- Holds the output bearing in a robot's hip drive, and carries the seal in front of it.
- Datum: z = 0 is the drive's mounting face, with the output toward +z.
- The bearing is 50 × 80 × 13 mm, its front face at z = −4. Only its outer ring, from 63.5 mm diameter outward, may be touched.
- The housing is 100 mm across. Its mouth may be opened to 84 mm in front of the bearing; eight M4 holes on a 91 mm circle lie outside that.
- The link that holds the drive lies on z = 0. It is 8 mm thick, has a bore of 80.12 mm, and must be centred by this part.
- The output turns inside at 60 mm diameter, with a 60 × 68 × 4 mm lip seal.
- The leg tilts the bearing with up to 270 N m.
- It must come off for service. 1,200 a year.

The part must clamp, centre and seal within 8 mm of length. One ring does all three, turned from 7075 tube.

Screws would need a wider flange, so the ring itself is the screw: an 82 mm thread of 0.75 mm pitch, on a collar 3.7 mm long. The fine pitch gives nearly four turns. At 270 N m the highest load round the ring corresponds to 4 × 270 / 0.08 = 13.5 kN. Over about 370 mm² of thread that is 36 MPa in shear.

In front, an 80 mm nose stands 4 mm into the link's bore and centres it with 0.12 mm of play. The 68 mm bore takes the seal, and leaves a face that presses only on the bearing's outer ring.

Four notches, 4 mm wide, take a castle socket. They start 0.6 mm above the mounting face, so they stay clear of the thread and of the seal, which ends at 0.4 mm.

The part in FreeCAD (millimetres):

```python
"""Hip lock ring."""

import FreeCAD as App
import Part
from FreeCAD import Vector

LEAD = 0.4  # lead-in chamfer


class Module:
    """A size of joint module, and the stations along its axis."""

    def __init__(self, d, sunk, nose, bearing, seal):
        self.d, self.sunk, self.nose, self.bearing, self.seal = d, sunk, nose, bearing, seal
        self.collar, self.lock = self.sunk - 0.3, self.sunk - self.seal[2]
        self.thread = self.bearing[1] + 2


HIP = Module(d=100, sunk=0, nose=(80, 4), bearing=(50, 80, 13), seal=(60, 68, 4))


def half_section(outside, inside, lead=LEAD):
    """The half section of a turned piece, its outer corners chamfered. Both lists run z, diameter, z, diameter, ..., z from the top down."""
    def stairs(steps):
        return [Vector(steps[k] / 2, 0, z) for k in range(1, len(steps), 2) for z in (steps[k - 1], steps[k + 1])]

    corners = stairs(outside) + stairs(inside)[::-1]
    points = []
    for a, b, c in zip(corners[-1:] + corners, corners, corners[1:] + corners[:1]):
        back, ahead = a - b, c - b
        size = min(lead, back.Length * 0.4, ahead.Length * 0.4)
        outer = (b - a).cross(c - b).y > 0
        points += [b + back * (size / back.Length), b + ahead * (size / ahead.Length)] if outer else [b]
    return Part.Face(Part.makePolygon(points + points[:1]))


m = HIP

top = m.nose[1]
section = half_section((top, m.nose[0], m.collar, m.thread, m.lock), (top, m.seal[1], m.lock))
piece = section.revolve(Vector(0, 0, 0), Vector(0, 0, 1), 360)

# four notches for a castle socket
piece = piece.cut(Part.makeBox(m.d, 4, top, Vector(-m.d / 2, -2, 0.6)))
piece = piece.cut(Part.makeBox(4, m.d, top, Vector(-2, -m.d / 2, 0.6)))

result = piece
Part.show(result)
```
